Design the link between the right rim of a pair of glasses and the small round box that carries the nose pad. An optician must be able to bend it with pliers to suit the nose, and it must then stay put.

Datum: the lens's middle, x toward the temple, y up, z toward the eye. The rim's rear face, 1.3 mm wide, runs through (-26.0, -1.5, 4.0) and (-26.9, 3.1, 4.2). The box is 3.2 mm in diameter, its axis passing through (-24.1, -0.5, 9.7) along (0.27, 0.14, 0.95). Only its lens-side cheek is solid; meet it on its upper side at (-25.1, 0.8, 8.8).

In wear it carries half of a 30 g frame, 0.15 N, at a pad up to 8 mm away. Sweat reaches it. 40,000 a year.

Hand adjustment decides this one: a ductile round wire bends the same in every direction. I choose nickel silver, 1 mm in diameter. The load is tiny, 0.15 N x 8 mm = 1.2 N·mm, or about 12 MPa, so the wire keeps its set in wear.

The wire lies along the rim's rear face for its first few millimetres, which gives the braze a length to hold instead of a butt end. It then turns to the rear, crosses to the box and comes down on the solid cheek from above. The bends have a 1.5 mm centreline radius, so the inside radius equals the wire's diameter and a forming machine can make them without cracking the wire.

It is brazed at both ends before finishing. Plating and brown lacquer then cover it, because nickel silver shouldn't meet sweat bare.

CAD program (FreeCAD, mm):

```python
"""Right pad arm."""

import math
import FreeCAD as App
import Part
from FreeCAD import Vector

LENS_X, LENS_Z, TILT, WRAP = 36.2, 15.25, 9, 7
LENS_CURVE = 116
LENS_CENTRE = Vector(0, 0, LENS_CURVE)
LENS_SHAPE = [  # corner, its radius, radius of the side that follows it
    ((-26.6, 14), 7, 125), ((26.4, 13.5), 6.5, 45), ((22.5, -14.1), 6, 130), ((-20.5, -13.1), 10, 38)]
RIM_W = 2
RIM_T = 1.3
RIM_ENDS = (-26, -3.3), (27, -0.4)
RIM_GAP = 0.1  # the liner keeps the lens off the metal
RIM_OUT = RIM_GAP + RIM_T
PAD_X, PAD_Y, PAD_Z, PAD_ANGLES = 11.1, -6.7, 15.8, (73, 9, 29)
BOX_D = 3.2
ARM_D, ARM_R, ARM_RISE = 1, 1.5, 3.9
ARM_ON_BOX = -1  # on the solid, lens-side cheek
ARM_FOOT = 2, 6.6  # along the rim from its nose end


def place(x, y, z, rx=0, ry=0, rz=0):
    return (
        App.Placement(Vector(x, y, z), App.Rotation())
        * App.Placement(Vector(0, 0, 0), App.Rotation(Vector(1, 0, 0), rx))
        * App.Placement(Vector(0, 0, 0), App.Rotation(Vector(0, 1, 0), ry))
        * App.Placement(Vector(0, 0, 0), App.Rotation(Vector(0, 0, 1), rz))
    )


def lens_place():
    return place(LENS_X, 0, LENS_Z, 90 - TILT, -WRAP)


def pad_place():
    return place(PAD_X, PAD_Y, PAD_Z, *PAD_ANGLES)


def nose_edge():
    """The nose side of the lens's edge, on its sphere, from the end of the rim upward."""
    (bottom, _, radius), (top, _, _) = LENS_SHAPE[-1], LENS_SHAPE[0]
    bottom, top = Vector(*bottom, 0), Vector(*top, 0)
    chord = top - bottom
    inward = Vector(chord.y, -chord.x, 0).normalize()
    centre = (bottom + top) * 0.5 + inward * math.sqrt(radius**2 - (chord.Length / 2) ** 2)

    # the rim ends where the line between its ends crosses the side
    nose, temple = (Vector(*end, 0) for end in RIM_ENDS)
    along = (temple - nose).normalize()
    nearest = nose + along * (centre - nose).dot(along)
    start = nearest - along * math.sqrt(radius**2 - (centre - nearest).Length ** 2)
    middle = centre + (start + top - centre * 2).normalize() * radius

    pole = LENS_CENTRE * 2
    rays = [point - pole for point in (start, middle, top)]
    points = [pole + ray * (pole.Length / ray.Length) ** 2 for ray in rays]  # on the sphere, still an arc
    return Part.Arc(*points).toShape()


def on_rim(length, out, back):
    """A point so far along the rim from its nose end, out of the lens and back toward the eye."""
    path = nose_edge()
    u = path.getParameterByLength(length)
    origin, tangent = path.valueAt(u), path.tangentAt(u)
    x_dir = (LENS_CENTRE - origin).cross(tangent).normalize()
    y_dir = tangent.cross(x_dir).normalize()
    return origin + x_dir * out + y_dir * back


def arm_points():
    """Up the back of the rim, over, and down onto the box; in the frame of the lens."""
    foot = [on_rim(length, RIM_OUT - RIM_T / 2, (RIM_W + ARM_D) / 2) for length in ARM_FOOT]
    box = lens_place().inverse() * pad_place()
    neck = [box.multVec(Vector(0, y, ARM_ON_BOX)) for y in (ARM_RISE, BOX_D / 2)]
    return foot + neck


def rounded_path(points, radius):
    """Straight lines through the points, with an arc at each corner."""
    edges = []
    start = points[0]
    for before, corner, after in zip(points, points[1:], points[2:]):
        back = (before - corner).normalize()
        ahead = (after - corner).normalize()
        half = back.getAngle(ahead) / 2
        reach = radius / math.tan(half)
        arc_start, arc_end = corner + back * reach, corner + ahead * reach
        middle = corner + (back + ahead).normalize() * (radius / math.sin(half) - radius)
        edges.append(Part.LineSegment(start, arc_start).toShape())
        edges.append(Part.Arc(arc_start, middle, arc_end).toShape())
        start = arc_end
    edges.append(Part.LineSegment(start, points[-1]).toShape())
    return Part.Wire(edges)


points = arm_points()
path = rounded_path(points, ARM_R)

profile = Part.Wire([Part.makeCircle(ARM_D / 2, points[0], points[1] - points[0])])
result = path.makePipeShell([profile], True, False, 1)
Part.show(result)
```
